A flat lid closes the connector box of an industrial motor, and something has to keep dust, splashes and a little oil out of the joint. Box and lid are 103 mm square with 12 mm cut off each corner, and the box's rim is 3 mm wide. Posts of 5.6 mm diameter stand 42.5 mm from the centre both ways, on bosses of 10 mm. The lid, of 3 mm aluminium, is screwed down onto them, which leaves a gap of 1.6 mm at the posts. Between them the lid bows a little, and the gap grows to 1.8 mm at most. The screw holes themselves are not sealed. We build 5,000 motors a year, with one joint each.

With the gap fixed at 1.6 mm at the posts, a 2 mm sheet is squeezed by 20% there, and by 10% or more between them, where the lid bows. That is enough to seal against dust and splashes without overloading the lid between its screws. NBR stands oil.

The screw holes leak, so they must lie outside the seal. Each corner therefore has a notch, open to the outside, that fits round the post with 0.1 mm to spare on each side. The inner edge runs round the post at 6 mm radius, which leaves a 3.1 mm band of rubber there. Along the sides the band is 3.5 mm wide and covers the 3 mm rim fully.

The notches also hold the gasket in place while the lid goes on, so no glue is needed. It is cut from sheet on a steel-rule die, a cheap tool for a flat outline.

CAD program (FreeCAD, mm):

```python
"""Cover gasket."""

import math
import FreeCAD as App
import Part
from FreeCAD import Vector

FLANGE = 103
HALF = FLANGE / 2  # from the centre to each side
BODY_CORNER = 12
EDGE_ROUND = 1.5
GASKET_T = 2
GASKET_W = 3.5
GASKET_EYE = 6
POST_D = 5.6
POST_PLAY = 0.4
COVER_SCREWS = (85, 85)


def polar(radius, degrees):
    return radius * math.cos(math.radians(degrees)), radius * math.sin(math.radians(degrees))


def turned(x, y, degrees):
    c, s = polar(1, degrees)
    return x * c - y * s, x * s + y * c


def flipped(side):
    """The other half of an outline that is even about its first axis."""
    return [(u, -v, *r) for u, v, *r in reversed(side)]


def rounded(corners):
    """A face through corners (x, y, radius)."""
    points = [Vector(x, y, 0) for x, y, _ in corners]
    arcs = []
    for i, (_, _, radius) in enumerate(corners):
        point = points[i]
        back = (points[i - 1] - point).normalize()
        ahead = (points[(i + 1) % len(points)] - point).normalize()
        half_angle = back.getAngle(ahead) / 2
        reach = radius / math.tan(half_angle)
        middle = (back + ahead).normalize() * (radius / math.sin(half_angle) - radius)
        arcs.append((point + back * reach, point + middle, point + ahead * reach))
    edges = []
    for i, (start, middle, end) in enumerate(arcs):
        edges.append(Part.Arc(start, middle, end).toShape())
        edges.append(Part.LineSegment(end, arcs[(i + 1) % len(arcs)][0]).toShape())
    return Part.Face(Part.Wire(edges))


def gasket_outline():
    """Each corner is notched round its post, so that the screws lie outside the seal."""
    edge, post, half = (FLANGE - BODY_CORNER) / math.sqrt(2), COVER_SCREWS[0] / math.sqrt(2), (POST_D + POST_PLAY / 2) / 2
    corner = [(edge, -BODY_CORNER / math.sqrt(2), EDGE_ROUND), (edge, -half, 1), (post - half, -half, POST_D / 2)]
    return [(*turned(u, v, 45 + 90 * k), r) for k in range(4) for u, v, r in corner + flipped(corner)]


def gasket_window():
    edge, eye = HALF - GASKET_W, COVER_SCREWS[0] / 2 - GASKET_EYE
    return [(*turned(x, y, 90 * k), r) for k in range(4) for x, y, r in ((edge, eye, 2), (eye, eye, GASKET_EYE), (eye, edge, 2))]


gasket = rounded(gasket_outline()).extrude(Vector(0, 0, GASKET_T))
gasket = gasket.cut(rounded(gasket_window()).extrude(Vector(0, 0, GASKET_T)))

result = gasket
Part.show(result)
```
